- Carries a rear derailleur on the bicycle's hanger and holds its two links and return spring. 200,000 a year; rain and salt.
- Datum: hanger face on the bolt axis; Z outward, X toward the links.
- Hanger bolt: 10 mm shank, 12 mm head sunk 2.5 mm. Outer end at Z 20 or less.
- Hanger edge at radius 8.5; its stop, on the −Y side, reaches radius 15. The knuckle rests on it.
- A 5 mm cable housing passes near Y −10.5, Z 4.5 to 8.5.
- Link pins, 3.44 mm, along Y at X 11.3, Z 15.5 and 4. Link flanges are 10.5 mm apart inside. Pull: 300 N per link.
- Spring spindle M7 x 0.5 along Y at X 17, Z 9.75, entering from +Y; its head seats at Y 12.6. Coil: 10 mm outside, Y −5.1 to 5.1.
- Spring leg, 1.4 mm wire, 8 mm long, starts at (14.2, −4.35, 13.0) and runs toward −X and −Z, 40° from X. Torque: 390 N mm.

Eye, link ears, stop lug and spindle ear point in different directions, so I investment cast the piece in steel, then bore, drill and tap it. Chrome protects it.

The eye is 16 mm across and 18 mm long. Its 10.1 mm bore leaves a 2.95 mm wall, and the 12.2 mm counterbore leaves 1.9 mm. The lug reaches 6 mm past the hanger face, its inner side 8.8 mm from the axis, so it clears the hanger's edge and lands on the stop. The housing passes in a hollow above it.

The link ears are 10.1 mm wide, with 0.2 mm free at each side. Their 2.8 mm radius leaves 0.3 mm to the coil. The spindle ear is 5.2 mm thick, with 1.3 mm of steel round the thread.

A drill would wander on the slope where the spring leg enters. A cast notch with a dimple, its floor 4.5 mm along the leg, gives it a square start. The 1.5 mm hole holds the leg's last 3.5 mm.

CAD program (FreeCAD, mm):

```python
"""Upper knuckle."""

from math import cos, radians, sin

import FreeCAD as App
import Part
from FreeCAD import Vector

LINK_SPACING = 11.5
PIN_HOLE = 3.5
EAR_W = 10.1
UPPER_EAR_R = 2.8  # leaves room for the return coil
CAST_R, BORE_STOCK = 0.7, 0.45
EYE_D, EYE_H, EYE_CHAMFER = 16, 18, 1.2  # long enough for the links to swing back over the hanger's stop
EYE_BORE, EYE_SEAT, EYE_SEAT_DEPTH = 10.1, 12.2, 2.5  # takes an M10 x 1 hanger bolt
UPPER_PIN = (11.3, 15.5)
EYE_SHOULDER, SHOULDER_W, TONGUE_H = 7.1, 13.5, 7.5
LUG_X = (-3.8, 5.8)
LUG = [(-6.5, 0), (-6.5, 10.5), (-8, 10.5), (-8.1, 1.5, 3), (-12.7, 1.2, 0.8), (-12.7, -6, 1), (-8.8, -6, 1), (-8.8, 0)]  # the cable housing passes in its hollow
SPINDLE_AT = (17, UPPER_PIN[1] - LINK_SPACING / 2)
SPINDLE_EAR_Y, SPINDLE_EAR_H, SPINDLE_BOSS_R = (7.4, 12.6), 6.5, 4.8
NECK_ROOT, NECK_BACK = (6, 4.5), [(-1, 6.5), (7, 12.4, 5)]
RETURN_R = 4.3
RETURN_Y = -4.35
RETURN_LEG, RETURN_LEG_ANGLE, LEG_HOLE = 8, 40, 1.5  # short leg in the knuckle
DRILL_SEAT, DRILL_SEAT_AT, DRILL_SPOT = 1.8, 4.5, 1.7  # cast notch, square to the leg's hole; its dimple centres the drill and leads the leg in
SPINDLE_THREAD = 7
SPINDLE_PITCH = 0.5


def polar(r, angle):
    return r * cos(radians(angle)), r * sin(radians(angle))


def round_nearest(body, radius, *points):
    """Fillet the edges whose middles lie nearest to these points."""
    edges = [min(body.Edges, key=lambda e: (e.CenterOfMass - Vector(*p)).Length) for p in points]
    return body.makeFillet(radius, edges)


def prism(placement, corners, length):
    """A prism through corners (x, y) or (x, y, radius)."""
    points = [Vector(c[0], c[1], 0) for c in corners]
    body = Part.Face(Part.makePolygon(points + points[:1])).extrude(Vector(0, 0, length))
    for x, y, radius in (c for c in corners if len(c) == 3):
        body = round_nearest(body, radius, (x, y, length / 2))
    body.Placement = placement
    return body


def cross_cylinder(radius, at, y, length):
    """A cylinder around at = (x, z) that runs from y towards -Y."""
    body = Part.makeCylinder(radius, length)
    body.Placement = App.Placement(Vector(at[0], y, at[1]), App.Rotation(Vector(0, 1, -1), 180))
    return body


def ears(pin, radius, root, top):
    """A knuckle's two link ears, on a web that runs back to x = root."""
    x, outer = pin
    inner = outer - LINK_SPACING
    bottom, back = inner - radius / 2, x - radius
    web = Part.makeBox(x - root, EAR_W, top - bottom, Vector(root, -EAR_W / 2, bottom))
    rounds = [cross_cylinder(radius, (x, z), EAR_W / 2, EAR_W) for z in (outer, inner)]
    return round_nearest(
        web.multiFuse(rounds).removeSplitter(),
        1,
        (x, 0, outer - radius),
        (x, 0, inner + radius),
        (back, 0, top),
        (back, 0, bottom),
    )


def leg_hole_placement():
    """Where the short leg of the return spring leaves its coil, looking along the leg."""
    x, z = polar(RETURN_R, RETURN_LEG_ANGLE + 90)
    return App.Placement(
        Vector(SPINDLE_AT[0] + x, RETURN_Y, SPINDLE_AT[1] + z),
        App.Rotation(Vector(0, 1, 0), -(RETURN_LEG_ANGLE + 90)),
    )


machined = True

near, far = SPINDLE_EAR_Y
x, z = UPPER_PIN
pins = [(x, z), (x, z - LINK_SPACING)]

shoulder = Part.makeBox(EYE_SHOULDER, SHOULDER_W, EYE_H, Vector(0, -SHOULDER_W / 2, 0))
shoulder = shoulder.makeFillet(1, [e for e in shoulder.Edges if e.BoundBox.ZLength > EYE_H / 2])
# turned so that its seam lies inside the shoulder
eye = Part.makeCylinder(EYE_D / 2, EYE_H).rotated(Vector(0, 0, 0), Vector(0, 0, 1), 45)
eye = eye.fuse(shoulder).removeSplitter()
eye = round_nearest(
    eye,
    3,
    (EYE_D / 4, SHOULDER_W / 2, EYE_H / 2),
    (EYE_D / 4, -SHOULDER_W / 2, EYE_H / 2),
)
eye = eye.makeFillet(CAST_R, [e for e in eye.Edges if e.BoundBox.ZMin > EYE_H - 0.1])

# the shoulder runs on between the ears of the links
tongue_l = x - EYE_SEAT / 2
tongue_w = near + SHOULDER_W / 2
tongue = Part.makeBox(
    tongue_l,
    tongue_w,
    TONGUE_H,
    Vector(x - tongue_l, -SHOULDER_W / 2, z - LINK_SPACING / 2 - TONGUE_H / 2),
)
for pin in pins:
    tongue = tongue.cut(cross_cylinder(x - EYE_SHOULDER, pin, near, tongue_w))

# rests on the stop of the hanger
lug = prism(
    App.Placement(Vector(LUG_X[0], 0, 0), App.Rotation(Vector(1, 1, 1), 120)),
    LUG,
    LUG_X[1] - LUG_X[0],
)
lug = lug.makeFillet(
    CAST_R,
    [e for e in lug.Edges if e.BoundBox.XLength < 0.1 and e.CenterOfMass.y < -EYE_D / 2 - 0.1],
)

neck = prism(
    App.Placement(Vector(0, 0, SPINDLE_AT[1] - SPINDLE_EAR_H / 2), App.Rotation()),
    [*NECK_BACK, (SPINDLE_AT[0], NECK_BACK[-1][1]), (SPINDLE_AT[0], near), (NECK_ROOT[0], near), NECK_ROOT],
    SPINDLE_EAR_H,
)
neck = neck.makeFillet(
    CAST_R,
    [
        e
        for e in neck.Edges
        if e.BoundBox.ZLength < 0.1 and e.CenterOfMass.y > near + 0.5 and e.CenterOfMass.x < SPINDLE_AT[0] - 1
    ],
)

boss = cross_cylinder(SPINDLE_BOSS_R, SPINDLE_AT, far, far - near)

knuckle = (
    eye.fuse(ears(UPPER_PIN, UPPER_EAR_R, EYE_SEAT / 2, EYE_H - CAST_R))
    .fuse(tongue)
    .fuse(lug)
    .fuse(neck)
    .fuse(boss)
    .removeSplitter()
)

stock = 0 if machined else BORE_STOCK
seat_depth = EYE_SEAT_DEPTH - stock
knuckle = knuckle.cut(Part.makeCylinder(EYE_BORE / 2 - stock, EYE_H))
knuckle = knuckle.cut(Part.makeCylinder(EYE_SEAT / 2 - stock, seat_depth, Vector(0, 0, EYE_H - seat_depth)))
chamfer_r = EYE_BORE / 2 + EYE_CHAMFER
knuckle = knuckle.cut(Part.makeCone(chamfer_r, 0, chamfer_r))

leg_placement = leg_hole_placement()
drill_seat = Part.makeBox(DRILL_SEAT, DRILL_SEAT, DRILL_SEAT_AT, Vector(-DRILL_SEAT / 2, -DRILL_SEAT / 2, 0))
drill_seat.Placement = leg_placement
dimple = Part.makeCone(DRILL_SPOT / 2, 0, DRILL_SPOT / 2)
dimple.Placement = leg_placement.multiply(App.Placement(Vector(0, 0, DRILL_SEAT_AT), App.Rotation()))
knuckle = knuckle.cut(drill_seat).cut(dimple)

if machined:
    for pin in pins:
        knuckle = knuckle.cut(cross_cylinder(PIN_HOLE / 2, pin, EAR_W / 2, EAR_W))
    knuckle = knuckle.cut(cross_cylinder(SPINDLE_THREAD / 2, SPINDLE_AT, far, far - near))
    sink_r = SPINDLE_THREAD / 2 + SPINDLE_PITCH
    knuckle = knuckle.cut(
        Part.makeCone(sink_r, 0, sink_r, Vector(SPINDLE_AT[0], far, SPINDLE_AT[1]), Vector(0, -1, 0))
    )
    leg_hole = Part.makeCylinder(LEG_HOLE / 2, RETURN_LEG + 0.5)
    leg_hole.Placement = leg_placement
    knuckle = knuckle.cut(leg_hole)

result = knuckle
Part.show(result)
```
